Design the housing of a small quarter-turn air valve that sits in a tube on the back of a patient's hand. Each glove has five, so 100,000 a year.

Datum: where the tube's axis crosses the lever's axis, y up along the lever's axis. Silicone tubes, 4 mm bore and 7 mm outside, come from both sides in line.

Inside goes a silicone liner, 7.4 mm in diameter and 5.8 mm high, centred on the datum, with two keys 1.6 mm wide and 0.6 mm proud, square to the tube. The lever's hub, 11 mm across, rests at y = 5.5. Below it are a 7.2 mm collar down to y = 3.9 and two stop lugs, each 45 degrees wide and 1.4 mm deep. The stem ends in a 5.4 mm snap bead just below y = -5.7, with a 4.9 mm groove above it.

The lever lies along the tube when open, and turns 90 degrees anticlockwise, seen from above, to shut. When open, its two lugs begin 22.5 degrees anticlockwise of the tube's axis, one on each side. Pressure runs from vacuum to 140 kPa. It must weigh next to nothing.

Acetal suits a snap fit and a turning stem, and moulds accurately. The body is a barrel, 11 mm in diameter and 11 mm high, matching the hub, with a barb on each side.

The barbs have a 4.8 mm shank and a 5.4 mm ridge, which stretch the tube by 20 and 35 %, enough to hold without clips. A 2 mm bore opens outward from the middle, so two slides can form it.

The liner drops in from above and its keys stop it from turning with the stem. The wall beside the keys is still about 1 mm. The floor is 1.6 mm thick with a 5.1 mm hole: the 5.4 mm bead squeezes through by 0.17 mm a side and holds the stem without a screw. The hole widens upward to lead the bead in.

Two 45-degree lugs stand in the top 1.6 mm. Against the lever's own lugs they leave exactly 90 degrees of turn.

The model, in FreeCAD:

```python
"""Valve body."""

import math
import FreeCAD as App
import Part
from FreeCAD import Vector

DRAFT = 1
TUBE_ID = 4
BARB_L, AIR_D = 8, 2
BARB_GRIP = (0.4, 0.7, 0.1)  # how far the shank, ridge and tip stand beyond the bore; under pressure a silicone tube swells by 0.2
BARREL_D, BARREL_H = 11, 11
COCK_D = 5.5
COCK_GROOVE = 0.27
COCK_PLAY = 0.1
LINER_D = 7.4
LINER_L = 5.8
LINER_KEY = (1.6, 0.6)
STOP_H, STOP_ANGLE, VALVE_TURN = 1.6, 45, 90

ORIGIN = Vector(0, 0, 0)
X_AXIS = Vector(1, 0, 0)
Y_AXIS = Vector(0, 1, 0)


def profile(outline):
    """A face in the XY plane."""
    points = [Vector(x, y, 0) for x, y in outline]
    return Part.Face(Part.makePolygon(points + points[:1]))


def barb_outline(x, d=TUBE_ID, length=BARB_L, grip=BARB_GRIP):
    """Half the outline of a hose barb along x, from its root to its tip."""
    shank, ridge, tip = (d / 2 + beyond for beyond in grip)
    return [(x, shank), (x + length - 3.5, shank), (x + length - 3.2, ridge), (x + length, tip)]


def turned(outline):
    """A body of revolution about x."""
    return profile(outline).revolve(ORIGIN, X_AXIS, 360)


def barb(root, d=TUBE_ID, length=BARB_L, grip=BARB_GRIP):
    return turned([(0, 0), (0, d / 2 + grip[0]), *barb_outline(root, d, length, grip)[1:], (root + length, 0)])


def bore(d, x0, x1):
    """A drafted bore along x that is d wide at x0 and opens toward x1."""
    return turned([(x0, 0), (x0, d / 2), (x1, d / 2 + abs(x1 - x0) * math.tan(math.radians(0.6))), (x1, 0)])


def sector(r0, r1, y0, y1, first, last):
    """Part of a ring about the valve's upright axis."""
    ring = profile([(r0, y0), (r1, y0), (r1, y1), (r0, y1)]).revolve(ORIGIN, Y_AXIS, last - first)
    return ring.rotated(ORIGIN, Y_AXIS, first)


def cock_radius(y):
    return COCK_D / 2 + y * math.tan(math.radians(DRAFT / 2))


def upright(outline):
    """A body of revolution about y, from (radius, y)."""
    return profile(outline).revolve(ORIGIN, Y_AXIS, 360)


def liner_keys(play, low, high):
    """Two ribs keep the liner from turning with the cock."""
    x = LINER_KEY[0] / 2 + play
    z = LINER_D / 2 + LINER_KEY[1] + play
    inset = (high - low) * math.tan(math.radians(DRAFT))
    wires = []
    for y, dx, dz in ((high, x, z), (low, x - inset, z - inset)):
        corners = [Vector(-dx, y, -dz), Vector(dx, y, -dz), Vector(dx, y, dz), Vector(-dx, y, dz)]
        wires.append(Part.makePolygon(corners + corners[:1]))
    return Part.makeLoft(wires, True, True)


def cock_seat():
    """The room for the liner, with a floor that the cock's bead snaps through."""
    top, floor, hole = BARREL_H / 2, STOP_H - BARREL_H / 2, cock_radius(-BARREL_H / 2) - COCK_GROOVE + COCK_PLAY
    seat = upright([(0, -top), (hole, -top), (hole + 0.3, floor), (LINER_D / 2 - 0.04, floor), (LINER_D / 2 + 0.06, top), (0, top)])
    return seat.fuse(liner_keys(0.1, -LINER_L / 2, top)).removeSplitter()


def valve_bores():
    return [bore(AIR_D, 0, BARREL_D / 2 + BARB_L + 1).rotated(ORIGIN, Y_AXIS, turn) for turn in (0, 180)]


STOP_LUGS = (STOP_ANGLE / 2, 180 + STOP_ANGLE / 2)


def valve_form():
    top = BARREL_H / 2
    end_radius = BARREL_D / 2 - top * math.tan(math.radians(DRAFT))
    upper, lower = [Part.makeCone(BARREL_D / 2, end_radius, top, ORIGIN, Vector(0, side, 0)) for side in (1, -1)]
    barbs = [barb(BARREL_D / 2).rotated(ORIGIN, Y_AXIS, turn) for turn in (0, 180)]
    body = upper.multiFuse([lower] + barbs).removeSplitter()
    body = body.cut(cock_seat())
    for at in STOP_LUGS:
        body = body.cut(sector(1, BARREL_D, top - STOP_H, top + 1, at, at + STOP_ANGLE + VALVE_TURN))
    return body


body = valve_form()
for air in valve_bores():
    body = body.cut(air)

result = body.removeSplitter()
Part.show(result)
```
